A battery pack sits in a bay on the underside of a mower and must not rattle. This part fills the gap between the pack and the hatch below, and presses the pack up against fixed ribs in the bay's roof.

Datum is the middle of the pack's underside. It is flat over 82 × 70 mm, and the pack weighs 540 g. The hatch's flat inner floor lies 5.5 mm below it and measures 125 × 58 mm. Both faces are smooth plastic, and either may be a few tenths of a millimetre off.

Expect bumps of about 5 g. The bay is dry but sees summer heat. When a dealer takes the hatch off, the part should come away with it and not fall out. We use 30,000 a year.

The gap varies by tenths and the pack must always be under pressure, so the part has to be springy. Foam does that without a moulded spring or an adjustment. I take 8 mm sheet, squeezed to 5.5 mm, about 31%. An error of half a millimetre then still leaves 2 mm of squeeze.

At 5 g the pack pushes down with 0.54 × 9.81 × 5 = 26 N. On 60 × 40 mm that is 11 kPa, and the foam must press back with more than that at 5.5 mm, or the pack leaves its ribs. A soft closed-cell EPDM will do if it gives at least 25 kPa at 25% squeeze when new: should heat and time take half of that, 12.5 kPa are left. The softest foams give only a few kPa and won't do. The size also leaves a wide margin to the edge of the hatch's floor, so placing it by hand is good enough.

It is cut from self-adhesive sheet with a steel-rule die and stuck to the hatch. The 5 mm corner radii keep the corners from peeling.

CAD program (FreeCAD, mm):

```python
"""Battery pad, drawn unsqueezed.

The origin is the middle of its glued underside, on the hatch's floor, 5.5 mm below the brief's datum; +z points up to the pack.
"""

import FreeCAD as App
import Part
from FreeCAD import Vector

PAD = 8
width, length, radius = 60, 40, 5

pad = Part.makeBox(width, length, PAD, Vector(-width / 2, -length / 2, 0))
corners = [e for e in pad.Edges if e.BoundBox.ZLength > PAD / 2]

result = pad.makeFillet(radius, corners)
Part.show(result)
```
